- Mounts a glass code disc on the rear end of a servo motor's shaft.
- Datum: the shaft's end shoulder, 10 mm across; distances run rearward.
- Shaft: stub 5.985 mm, 6.2 long, with an M3 thread in its end for an M3 x 8 pan-head screw.
- Disc: 33 mm across, bore 10, 1 thick, 1.9 g, glued with its front face at 5.7. It is centred by its track before the glue sets.
- Housing: 12.6 mm hole from 1 to 2.7. Then a fixed 18.6 mm hole from 2.9 to 4.9.
- Circuit board: from 8.4 to 9.4, with an 11 mm hole. The detector on its front face reaches forward to 7.5, over the disc's track.
- After assembly the disc must be turned to any angle from behind, through the board's hole, and then locked.
- End play, heat and length errors: up to 0.45 mm. Speed: 5000 rpm.
- 10,000 a year.

The disc must run true and stay adjustable, so the hub is plain and round, turned from 6061 bar, with no key. One central screw clamps it against the shaft's shoulder. The bore is 6.6 mm deep, 0.4 more than the stub, so the 2 mm end web never touches the shaft first.

A 12 mm nose runs in the housing's hole with 0.3 mm round it. The flange for the disc is 17 mm across and starts at 3.5 mm. It has 0.8 mm to the housing in front and 0.8 mm round it, more than the 0.45 mm that it can shift.

The disc sits on a 9.9 mm spigot. The 0.05 mm of play a side lets it be centred by its track while the glue is wet. The spigot ends at 8.6 mm, just inside the board's hole. Two flats, 8 mm apart and 1.6 long, take a hollow key, through which the screw is tightened.

CAD program (CadQuery, mm):

```python
"""Encoder hub. The shaft's end shoulder lies at z = -49, and rearward is -z."""

import cadquery as cq

M3_CLEAR = 3.4
STUB_D = 6
STUB_START = -49
ENCODER_PILOT_FACE = -51.7
HUB_FRONT = STUB_START
RUNNING_GAP = 0.8  # in front of the hub's flange and on both sides of the disc; lengths, end play and heat take 0.45 of it at most
HUB_NOSE_D, HUB_FLANGE_D, HUB_BACK, HUB_WEB = 12, 17, -57.6, 2
HUB_FLATS, HUB_FLATS_DEPTH = 8, 1.6  # for a hollow key through the board's bore, which turns the disc to the magnets' zero
DISC_BORE = 10
BODY_FLOOR_BACK = -53.9
DISC_FRONT = BODY_FLOOR_BACK - RUNNING_GAP


def hub_outline():
    flange, spigot = ENCODER_PILOT_FACE - RUNNING_GAP, DISC_BORE / 2 - 0.05  # the disc is centred on its track, in the glue
    return [(HUB_NOSE_D / 2 - 0.3, HUB_FRONT), (HUB_NOSE_D / 2, HUB_FRONT - 0.3), (HUB_NOSE_D / 2, flange), (HUB_FLANGE_D / 2, flange),
            (HUB_FLANGE_D / 2, DISC_FRONT), (spigot, DISC_FRONT), (spigot, HUB_BACK + 0.3), (spigot - 0.3, HUB_BACK)]


def make_encoder_hub():
    hub = (
        cq.Workplane("XZ")
        .polyline([
            *hub_outline(), (M3_CLEAR / 2, HUB_BACK), (M3_CLEAR / 2, HUB_BACK + HUB_WEB), (STUB_D / 2, HUB_BACK + HUB_WEB),
            (STUB_D / 2, HUB_FRONT - 0.3), (STUB_D / 2 + 0.3, HUB_FRONT)])
        .close()
        .revolve(360, (0, 0, 0), (0, 1, 0))
    )
    flats = (
        cq.Workplane("XY", origin=(0, 0, HUB_BACK))
        .pushPoints([(HUB_FLATS / 2 + 1, 0), (-HUB_FLATS / 2 - 1, 0)])
        .rect(2, DISC_BORE)
        .extrude(HUB_FLATS_DEPTH)
    )
    return hub.cut(flats)


result = make_encoder_hub()
```
